A robot's deck is held by M5 button-head screws through its sloping edge, and each screw sits in a small cup that hides its head and passes its clamping force to the frame. Measured from the deck's outer face along the screw, the deck is 1.2 mm thick with a 15 mm hole, and the frame's seat, with a 6.6 mm hole, lies 12 mm down. The head is 9.5 mm wide and 2.75 mm high, and the screw pulls with about 2 kN. The cup must cover the gap round the hole, stay put under daily wiping, and let a hex key in. With six to a robot, that makes 1,200 a year.

Because the screw's whole pull goes through the cup, plastic would creep and the joint would loosen. In 6061-T6 the numbers are easy: 2 kN under the head's 47 mm² ring is about 42 MPa, and 20 MPa on the frame.

The cup is turned from rod, parted off and finished from the rim side. Its body is 14 mm, half a millimetre free all round in the deck's hole, and 12 mm deep so that it lands on the frame just as the rim meets the deck. The 17 mm rim stands 1 mm proud and still covers the hole when the cup sits off centre.

A 10 mm bore clears the head, which ends more than 7 mm below the rim. The floor is 3 mm thick with a 5.5 mm hole. The rim's edge is chamfered for the wiping cloth, and the cup is painted black.

The part in FreeCAD (millimetres):

```python
"""Screw recess."""

import FreeCAD as App
import Part
from FreeCAD import Vector

CLEAR = {3: 3.4, 4: 4.5, 5: 5.5, 6: 6.6}  # ISO 273, medium
RECESS_RIM = 17
RECESS_PROUD = 1
RECESS_D, RECESS_BORE, RECESS_DEPTH, RECESS_FLOOR, RECESS_HOLE = 14, 10, 12, 3, CLEAR[5]


def outline(corners):
    """A closed outline, the half section of a round piece in (radius, z)."""
    points = [Vector(x, 0, z) for x, z in corners]
    return Part.Face(Part.makePolygon(points + points[:1]))


r, rim, floor = RECESS_D / 2, RECESS_RIM / 2, RECESS_FLOOR - RECESS_DEPTH
hole = RECESS_HOLE / 2
cup = outline([(hole, floor), (RECESS_BORE / 2, floor), (RECESS_BORE / 2, RECESS_PROUD), (rim - 0.4, RECESS_PROUD), (rim, RECESS_PROUD - 0.4),
               (rim, 0), (r, 0), (r, 0.5 - RECESS_DEPTH), (r - 0.5, -RECESS_DEPTH), (hole, -RECESS_DEPTH)])

result = cup.revolve(Vector(0, 0, 0), Vector(0, 0, 1), 360)
Part.show(result)
```
